- Closes the back of a shallow case in a robot's hand, in which a lead screw and a thin cable loom run.
- The case's open side is 110 mm wide and 203 mm long. Its side walls are 4 mm thick and its end walls 8 mm.
- Four M4 threads, 10 mm deep, lie in the end walls, 4 mm from each end of the case; they are 38 and 76 mm from its right edge, seen from behind.
- At the upper end a block stands out behind the case, so nothing may reach past that end.
- The lid comes off whenever the loom is serviced. It is bedded in sealant against rain and dust, IP54.
- No load but a knock. 60 a year.

Nothing loads this lid, so it is a plain 2 mm sheet in aluminium 5052-H32, laser-cut, tumbled and anodised.

It is 110 mm wide like the case, so it covers the full 4 mm of each side wall, which is all the land the sealant has there. In length it is 202.4 mm, 0.3 mm short at each end, so it drops in beside the block above without filing.

Four 4.5 mm holes match the threads in the end walls. Between the end walls the long edges have no screws, because a 4 mm wall can't take an M4 thread; there the sealant does the work. Button heads need no countersink, which 2 mm sheet couldn't hold anyway. The corners have 2 mm radii.

CAD program (build123d, mm):

```python
"""Screw case lid. It lies on the case at Y = 0, with +Y pointing back and Z up.
Seen from behind, the case's right edge is at X = -42; its ends are at Z = -135 and -338."""

from math import acos, sin, tan
from build123d import *

X, Y, Z = Vector(1, 0, 0), Vector(0, 1, 0), Vector(0, 0, 1)
CENTRE = [(0, 0)]
CLEAR = {3: 3.4, 4: 4.5, 5: 5.5, 6: 6.6, 8: 9, 10: 11}  # ISO 273, medium


def grid(us, vs):
    return [(u, v) for u in us for v in vs]


def spot(origin, z=Z, x=None):
    """A place whose Z, and X if given, point the given ways."""
    return Plane(origin, x_dir=x if x is not None else Y if abs(z.X) > 0.9 else X, z_dir=z).location


def on(way, level, points=CENTRE):
    """Places on the face that looks along way and lies at level; the points give the other two coordinates."""
    k = [abs(c) for c in way].index(1)
    return [spot((*p[:k], level, *p[k:]), way) for p in points]


LID_T = 2
BRIDGE_Z = -88
BRIDGE_T = 14
CLAMP_H = 33
HEAD_Z = BRIDGE_Z - BRIDGE_T
CASE_TOP = HEAD_Z - CLAMP_H
CASE_END = -338
CASE = (-42, 68, 26, 76)
CASE_LID_SCREWS = grid((-4, 34), (CASE_TOP - 4, CASE_END + 4))
CUT = Mode.SUBTRACT


def outline(*corners):
    """A polygon; a third number rounds that corner."""
    if sum(a[0] * b[1] - a[1] * b[0] for a, b in zip(corners, corners[1:] + corners[:1])) < 0:
        corners = corners[::-1]
    points, ends, edges = [Vector(*c[:2]) for c in corners], [], []
    for k, (point, corner) in enumerate(zip(points, corners)):
        ends.append((point, point))
        if len(corner) > 2 and corner[2]:
            back, ahead = (points[k - 1] - point).normalized(), (points[(k + 1) % len(points)] - point).normalized()
            half = acos(back.dot(ahead)) / 2
            ends[-1] = point + back * (corner[2] / tan(half)), point + ahead * (corner[2] / tan(half))
            edges.append(Edge.make_three_point_arc(ends[-1][0], point + (back + ahead).normalized() * (corner[2] / sin(half) - corner[2]), ends[-1][1]))
    edges += [Edge.make_line(a, b) for (_, a), (b, _) in zip(ends, ends[1:] + ends[:1]) if a != b]
    return Face(Wire(edges))


def rect(u0, u1, v0, v1, radius=0):
    return outline((u0, v0, radius), (u1, v0, radius), (u1, v1, radius), (u0, v1, radius))


def pad(sketch, start, end, axis=Z, mode=Mode.ADD):
    """Extrudes a sketch along an axis; the sketch is drawn in the other two coordinates."""
    plane = Plane.YZ.offset(start) if axis is X else Plane.XZ.offset(-start) if axis is Y else Plane.XY.offset(start)
    extrude(plane * sketch, amount=end - start, dir=axis, mode=mode)


def stepped_holes(places, *steps):
    """Cuts a hole of (diameter, depth) corners at each place."""
    section = outline((0, 0), *[(diameter / 2, -depth) for diameter, depth in steps], (0, -steps[-1][1]))
    with Locations(*places):
        add(Solid.revolve(Plane.XZ * section, 360, Axis.Z), mode=CUT)


def holes(places, diameter, depth, lead_in=0):
    stepped_holes(places, (diameter + 2 * lead_in, 0), (diameter, lead_in), (diameter, depth))


with BuildPart() as piece:
    pad(rect(*CASE[:2], CASE_END + 0.3, CASE_TOP - 0.3, 2), 0, LID_T, Y)
    holes(on(Y, LID_T, CASE_LID_SCREWS), CLEAR[4], LID_T)

result = piece.part
```
